An antenna cable has to get from the open air into an upright tube on the bow of a small boat without a sharp bend or a leak.

- The tube is 22 mm across, with a 2 mm wall. It has a 12 mm hole in its aft side.
- The cable is coaxial, 4 mm thick. It comes down from an antenna above, in a loop that stands aft of the tube, and runs on down inside.
- The entry must be sealed against spray and must hold the cable so that it doesn't chafe on the hole's edge.
- The tube is painted and must not be drilled again.
- Hands grip the tube to screw it in and out, so no sharp corners.
- 40 a year.

The cable arrives steeply, so I guide it in at 45° to the tube's axis rather than square through the hole. It then turns down the tube with only a gentle bend. The guide is an 8 mm bore, twice the cable's size, which leaves room to pot the cable in place. The potting seals the entry and keeps the cable off the metal edge. A steeper bore wouldn't allow that: at 25° a 4 mm cable needs 4 / sin 25° + 2 / tan 25° = 13.8 mm of height to pass the 2 mm wall, and the hole has 12 mm. At 45° the cable needs 7.7 mm and passes with 1.5 mm clear on each side, and it can still turn down the tube at a radius of about 50 mm. It must be held in the middle of the bore while the potting sets. The loop has to come in on the line of the bore, so I ask the designer of the cable's run to lead it through a point 58 mm aft of the tube's axis and 40 mm above the middle of the guide, and straight on to a point inside the tube, 4 mm forward of the axis and 22 mm below that middle, before it turns down.

Round the bore is a rounded block 48 mm tall and 16 mm wide, with 4 mm of wall on each side. It stands 14 mm proud of the tube, and its outer edges are rounded to 6 mm for the hand. The bore alone would leave a sharp mouth, with a lip that thins to a 45° edge, so the mouth is rounded to 1 mm. The back is hollowed to the tube's 22 mm diameter, so it is bonded on over the hole with no screws.

A slanted bore in a saddle-shaped block is simple to print in nylon powder, and a mould would not pay at this number.

CAD program (build123d, mm):

```python
"""Pole cowl. Leads the bow antenna's cable down into the pole; it is potted round the cable.

X points aft from the pole's axis and Z up from the cowl's middle; the middle of the pole's hole is at Z = -8.
"""

from build123d import *

POLE_D = 22


def bore(place, d, z0, z1):
    """A round hole along the Z of a place."""
    add(Solid.make_cylinder(d / 2, z1 - z0, Plane(place).offset(z0)), mode=Mode.SUBTRACT)


with BuildPart() as cowl:
    with BuildSketch(Plane.YZ.offset(6)):
        SlotOverall(48, 16, rotation=90)
    extrude(amount=19)
    fillet(cowl.edges().group_by(Axis.X)[-1], 6)
    Cylinder(POLE_D / 2, 60, mode=Mode.SUBTRACT)
    bore(Location((POLE_D / 2, 0, -7), (0, 45, 0)), 8, -14, 40)  # any steeper, and the cable nears the edges of the pole's hole
    fillet([e for e in cowl.edges() if (e @ 0.5 - Vector(25, 0, 7)).length < 6], 1)  # the mouth of the bore

result = cowl.part
```
